Eight leads leave an electronics tub through one window in its left wall, and spray must not follow them in. The window is large because the plugs are already on the leads.

Measure along the wall from the two pump leads, to the right as seen from outside, and down from the tub's rim. The pump leads lie at 0, at depths 8 and 12.5. Six signal leads lie at 13.5, 22.5, 31.5, 40.5, 49.5 and 58.5, all at depth 30. Every lead is 2.5 mm thick. The window runs from -2.5 to 61 and from depth 5.5 to 32.5.

The seal goes on from outside after the leads are plugged in, and must come off for repairs. Annual need: 300.

Since the leads are already in place, nothing can be threaded over them. A soft patch that is slit to each hole can be opened, laid round the leads and stuck over the window. I cut it by laser from closed-cell adhesive foam, 3 mm thick; at 300 a year, eight small holes don't justify a die.

The patch is 68.5 x 32 mm with rounded corners. It overlaps the window by 2.5 mm on all sides, which is the glued land. Its upper edge stays 3 mm below the rim, clear of the lid's joint.

The holes are 2 mm. At 2.5 mm, the same as the leads, the foam would touch them but not press, and spray could creep in. At 2 mm the foam presses on each lead by 0.25 mm all round, and is soft enough for the slits to close again. Without slits the patch couldn't go on, so the laser also cuts one to each pump hole from the end beside it, and one to each signal hole from the lower edge. They are 0.2 mm wide, about what the laser takes away in one pass, and are pushed shut as the patch is stuck down. Each hole sits exactly where its lead passes, because a lead pulled sideways would hold its slit open.

The part in CadQuery (millimetres):

```python
"""Left seal, seen from outside, with a slit to each hole. The face at z = 0 is glued to the wall.

The pump leads lie at x = -262 and the tub's rim at y = 0, with y up.
"""

import cadquery as cq

ARM_Z = 387
CLAMP_H = 26
DECK_Z, ROOF_Z = ARM_Z - CLAMP_H, ARM_Z + CLAMP_H  # the floor that the tub stands on, and the underside of its lid
BOSS_H = 7
TUB_RIM = ROOF_Z - 2
SEAL_T = 3
SEAL_ROOM = 1.25
SEAL_LAP = 2.5
SEAL_SQUEEZE = 0.25  # all round each lead
SLIT_W = 0.2  # one pass of the laser
BOARD_X = -227
BOARD_T = 2
BOARD_TOP = DECK_Z + BOSS_H + BOARD_T
SOCKET_H = 10
PLUG_H = 10
PUMP_SOCKET = (-35, -32)
CONTROLLER_X = -226
CONTROLLER = (56, 40, 16)
DAMPER_T = 3
PORT_PITCH = 9
PORTS = [CONTROLLER_X + (k - 2.5) * PORT_PITCH for k in range(6)]
PORT_Z = BOARD_TOP + DAMPER_T + CONTROLLER[2] / 2
SIGNAL_D = 2.5
PLUG_TOP = BOARD_TOP + SOCKET_H + PLUG_H
PUMP_LEAD_Z = (PLUG_TOP + 8.5, PLUG_TOP + 13)  # where they leave the tub

port_leads = [(x, PORT_Z - TUB_RIM) for x in PORTS]
pump_leads = [(BOARD_X + PUMP_SOCKET[0], z - TUB_RIM) for z in PUMP_LEAD_Z]
leads = port_leads + pump_leads

# A rounded frame that stands so far off all the leads of the wall.
room = SEAL_ROOM + SEAL_LAP
margin = SIGNAL_D / 2 + room
left, right = min(x for x, y in leads) - margin, max(x for x, y in leads) + margin
low, high = min(y for x, y in leads) - margin, max(y for x, y in leads) + margin

reach = margin + 1  # a little past the patch's edge

holes = cq.Workplane("XY").pushPoints(leads).circle(SIGNAL_D / 2 - SEAL_SQUEEZE).extrude(SEAL_T)
port_slits = (  # from the lower edge
    cq.Workplane("XY")
    .pushPoints([(x, y - reach / 2) for x, y in port_leads])
    .rect(SLIT_W, reach)
    .extrude(SEAL_T)
)
pump_slits = (  # from the end beside it
    cq.Workplane("XY")
    .pushPoints([(x - reach / 2, y) for x, y in pump_leads])
    .rect(reach, SLIT_W)
    .extrude(SEAL_T)
)

seal = (
    cq.Workplane("XY")
    .box(right - left, high - low, SEAL_T, centered=False)
    .translate((left, low, 0))
    .edges("|Z")
    .fillet(room + 1)
    .cut(holes)
    .cut(port_slits)
    .cut(pump_slits)
)

result = seal
```
